Please design the tube that carries one rotor of a 20 kg quadcopter. Measure x outward from the arm root's face, along the socket's axis.

- The socket has a 28.15 mm bore from x = -28 to 42. A latch tooth, 3 x 6 mm, drops in from above at x = 5.5. A 3 mm dowel stands in the top at x = -18 and must keep the rotor upright.
- A connector plug, 16 mm long with two 3 mm ribs at top and bottom, sits in the tube's inner end.
- The speed controller lies on top from x = 220 to 300. Its leads enter at x = 260 through a 12 mm grommet.
- The motor's axis is at x = 353, with the tube there 43 mm higher. Two 28 mm saddles, 8 wide, clamp it 14 mm either side, each with a 3 mm dowel from above.
- Thrust is up to 100 N. Two 4 mm wires and a 2 mm lead run inside as far as the speed controller. From there a navigation lamp's 2 mm lead comes back in through the same grommet, and leaves by the tube's open outer end.

Yearly need: 80.

The socket and saddles set 28 mm outside. A 1.5 mm wall leaves a 25 mm bore for plug and wires. Thrust bends the tube most at the socket's mouth: 100 N × 311 mm / 785 mm³ = 40 MPa, with about 1.3 mm of sag at the motor. 6061-T6 has ample strength for that, and the tube weighs about 140 g.

The 43 mm rise must fit between socket and controller. Two opposite 30 degree bends of 60 mm radius do it between x = 52 and 159, so both ends stay straight where they are gripped. The tube is bent soft and brought to T6 afterwards.

Two notches, 3.1 mm wide and 16 mm long, take the plug's ribs. The upper one also runs onto the root's dowel, and both flare at the mouth to find their way. The 8 mm latch hole, the 12 mm lead hole and the two 3.1 mm dowel holes go through the top wall only, which leaves the lower wall whole there.

The part in FreeCAD (millimetres):

```python
"""Arm tube. Two notches in its end clock the plug; the upper one also runs onto the root's dowel, which keeps the motor upright."""

import math
import FreeCAD as App
import Part
from FreeCAD import Vector


def sin(degrees):
    return math.sin(math.radians(degrees))


def cos(degrees):
    return math.cos(math.radians(degrees))


TUBE_D, TUBE_WALL, TUBE_FROM, TUBE_TO = 28, 1.5, -28, 377
BEND_FROM, BEND_R, BEND_ANGLE, RISE = 52, 60, 30, 43
BEND_STRAIGHT = (RISE - 2 * BEND_R * (1 - cos(BEND_ANGLE))) / sin(BEND_ANGLE)
BEND_TO = BEND_FROM + 2 * BEND_R * sin(BEND_ANGLE) + BEND_STRAIGHT * cos(BEND_ANGLE)
LATCH_HOLE_X = 5
LATCH_HOLE_D = 8
ARM_PLUG_L = 16
NOTCH_W = 3.1
MOTOR_X = 353
ESC_X = 260
ESC_HOLE_D = 12
MOTOR_BOLTS = (14, 18)
X, Z = Vector(1, 0, 0), Vector(0, 0, 1)


def polar(radius, angle, centre):
    """A point in the XZ plane."""
    return centre + Vector(radius * cos(angle), 0, radius * sin(angle))


def line(start, end):
    return Part.LineSegment(start, end).toShape()


def arc(start, middle, end):
    return Part.Arc(start, middle, end).toShape()


def hole(at, d, depth):
    return Part.makeCylinder(d / 2, depth, at, Z)


half, round_end = NOTCH_W / 2, TUBE_FROM + ARM_PLUG_L - NOTCH_W / 2

# Centre line
tube_start, tube_end = Vector(TUBE_FROM, 0, 0), Vector(TUBE_TO, 0, RISE)
lower_centre = Vector(BEND_FROM, 0, BEND_R)
upper_centre = Vector(BEND_TO, 0, RISE - BEND_R)
lower = [polar(BEND_R, a - 90, lower_centre) for a in (0, BEND_ANGLE / 2, BEND_ANGLE)]
upper = [polar(BEND_R, a + 90, upper_centre) for a in (BEND_ANGLE, BEND_ANGLE / 2, 0)]
path = Part.Wire([
    line(tube_start, lower[0]),
    arc(*lower),
    line(lower[-1], upper[0]),
    arc(*upper),
    line(upper[-1], tube_end),
])


def sweep(radius):
    profile = Part.Wire([Part.makeCircle(radius, tube_start, X)])
    return path.makePipeShell([profile], True, False)


tube = sweep(TUBE_D / 2).cut(sweep(TUBE_D / 2 - TUBE_WALL))

# Holes through the upper wall
tube = tube.cut(hole(Vector(LATCH_HOLE_X, 0, 0), LATCH_HOLE_D, TUBE_D))
tube = tube.cut(hole(Vector(ESC_X, 0, RISE), ESC_HOLE_D, TUBE_D))
for way in (-1, 1):
    tube = tube.cut(hole(Vector(MOTOR_X + way * MOTOR_BOLTS[0], 0, RISE), NOTCH_W, TUBE_D))

# Both notches, with a round end and a flared mouth
mouth = [
    Vector(round_end, half, -TUBE_D),
    Vector(TUBE_FROM + 2, half, -TUBE_D),
    Vector(TUBE_FROM, half + 1, -TUBE_D),
    Vector(TUBE_FROM, -half - 1, -TUBE_D),
    Vector(TUBE_FROM + 2, -half, -TUBE_D),
    Vector(round_end, -half, -TUBE_D),
]
edges = [line(a, b) for a, b in zip(mouth, mouth[1:])]
edges.append(arc(mouth[-1], Vector(round_end + half, 0, -TUBE_D), mouth[0]))
notches = Part.Face(Part.Wire(edges)).extrude(Vector(0, 0, 2 * TUBE_D))

result = tube.cut(notches)
Part.show(result)
```
